- Makes the rim and hub of a mower's caster wheel. Two wheels per machine, 1,000 wheels a year.
- Datum: the wheel's axis and its middle plane.
- Tyre: 78 mm wide, bore 133 mm at the edges and 132.2 mm in the middle, 146 mm across at its edges. It must sit stretched by 1.5 mm all round and can't be pulled over a flange.
- Bearing: 28 mm outside, 8 mm wide, in a tolerance ring of 29.5 mm. Its outer face is 42 mm from the middle plane. It needs 0.15 mm of axial play.
- A 16 mm spacer tube runs between the bearings.
- Fork legs stand 45.2 mm from the middle plane.
- Load: 212 N on the wheel, three times that over bumps; 133 rpm. Wet grass, hosing.

The tyre can't pass a flange, so the rim is split in the middle and each half enters from its own side. Making both halves identical needs one mould, and 2,000 pieces a year pay for it. Glass-filled nylon doesn't rust and is stiff enough for 3 mm walls.

The barrel is 136 mm across at the flange and 135.2 mm at the joint. That taper is the mould's draft, and it matches the tyre's bore, so the stretch is 1.5 mm everywhere. The 146 mm flange ends level with the tyre's edge.

The bearing seat is 29.44 mm, so the tolerance ring grips, and 8.15 mm deep for the play. A bump puts about 320 N on each seat, only 1.4 MPa over 29.5 × 8 mm. A 3 mm web joins hub and barrel at the outer face. The hub tube clears the spacer and runs to the middle, so the halves are bonded on two rings, one at the hub and one at the barrel.

The part in CadQuery (millimetres):

```python
"""Caster half. Two of these are bonded together inside the tyre."""

import cadquery as cq

PRESS = {"608": 0.01, "6001": 0.01, "6004": 0.02, "tolerance ring": 0.06}  # the seat of each pressed ring is so much smaller
END_PLAY = 0.3
B6001 = (12, 28, 8, 17.1)
CASTER_W = 84
CASTER_DISC_R, CASTER_BARREL_R, CASTER_WALL = 73, 68, 3
TOLERANCE_RING_D = 29.5

CASTER_BEARING_Z = CASTER_W / 2 - B6001[2]
CASTER_SEAT_Z = CASTER_BEARING_Z - END_PLAY / 2

top, seat, wall = CASTER_W / 2, (TOLERANCE_RING_D - PRESS["tolerance ring"]) / 2, CASTER_WALL
barrel_inner_r = CASTER_BARREL_R - wall
hub = [
    (seat, top), (seat, CASTER_SEAT_Z), (11.5, CASTER_SEAT_Z), (11.1, 0), (13.6, 0),
    (14, CASTER_SEAT_Z - wall - 1), (seat + wall, CASTER_SEAT_Z - wall), (seat + wall + 0.1, top - wall),
]
barrel_wall = [(barrel_inner_r, top - wall), (barrel_inner_r + 0.4, 0), (CASTER_BARREL_R - 0.4, 0), (CASTER_BARREL_R, top - wall)]

half = (
    cq.Workplane("XZ")
    .polyline([*hub, *barrel_wall, (CASTER_DISC_R, top - wall), (CASTER_DISC_R, top)])
    .close()
    .revolve(360, (0, 0, 0), (0, 1, 0))
)
half = half.faces(">Z").edges(cq.selectors.RadiusNthSelector(0)).fillet(0.5)
half = half.faces(">Z").edges(cq.selectors.RadiusNthSelector(-1)).fillet(1.5)
half = (
    half.edges("%CIRCLE")
    .filter(lambda e: abs(e.radius() - barrel_inner_r) < 0.01)
    .fillet(1.5)
)

result = half
```
